On top of a centrifuge rotor a cap keeps the clamping nut captive, and the nut pushes against it to jack the rotor off its taper. The nut has a collar of 24 mm diameter, lying just under the rotor's top face in a 25 mm pocket, and a 17 mm neck that must turn freely through the cap. Four M5 cap screws on a 46 mm circle come down through cap and rotor into the hub below. A hexagon key puts about 8 N m on the nut's M12 thread. The rotor runs at 4,500 rpm in a cold, damp chamber and is wiped by gloved hands. Yearly need: 200.

Jacking sets the load: 8 N m on M12 gives about 8 / (0.2 × 0.012) = 3.3 kN, pushing up near the bore while the screws hold at radius 23. Across a diameter that is a moment of 3,300 / π × 12.5 mm = 13 N m. I make the cap 9 mm thick. Even on the line through two screws, where only 21 mm of width has the full thickness, the stress is about 46 MPa. Aluminium 6061 bears that easily, adds little mass to the rotor and is anodised against damp.

The bore is 17.6 mm: the neck turns with 0.3 mm all round, and the 24 mm collar can't follow. An outside diameter of 58 mm leaves metal beyond the screws. Their heads sink into counterbores 9.5 wide and 5 deep, flush for gloves and cloth, with 4 mm left under them. The disc is turned from bar, its upper edge broken by 1 mm, and the counterbores are milled.

CAD program (FreeCAD, mm):

```python
"""Hub cap."""

import FreeCAD as App
import Part
from FreeCAD import Vector
from math import cos, radians, sin

CLEAR = {2: 2.4, 3: 3.4, 4: 4.5, 5: 5.5, 6: 6.6, 8: 9, 10: 11, 20: 22}  # clearance holes
HUB_SCREW_R = 23
CAP_R = 29
CAP_T = 9
NUT_R = 8.5
COUNTERBORE = (9.5, 5)


def ring(r, turns, z=0):
    return [Vector(r * cos(radians(a)), r * sin(radians(a)), z) for a in turns]


DIAGONALS = (45, 135, 225, 315)
HUB_SCREWS = ring(HUB_SCREW_R, DIAGONALS, CAP_T - COUNTERBORE[1])


def holes(places, d, depth=12, skip=0):
    """Holes under the given places."""
    return [Part.makeCylinder(d / 2, depth, p - Vector(0, 0, skip + depth)) for p in places]


def turned(profile):
    """Revolves (r, z) points about z."""
    points = [Vector(r, 0, z) for r, z in profile]
    face = Part.Face(Part.makePolygon(points + points[:1]))
    return face.revolve(Vector(0, 0, 0), Vector(0, 0, 1), 360)


CAP_PROFILE = [(NUT_R + 0.3, 0), (CAP_R, 0), (CAP_R, CAP_T - 1), (CAP_R - 1, CAP_T), (NUT_R + 0.3, CAP_T)]

cap = turned(CAP_PROFILE)
cap = cap.cut(holes(HUB_SCREWS, CLEAR[5]))
cap = cap.cut(holes(HUB_SCREWS, COUNTERBORE[0], COUNTERBORE[1], -COUNTERBORE[1]))

result = cap
Part.show(result)
```
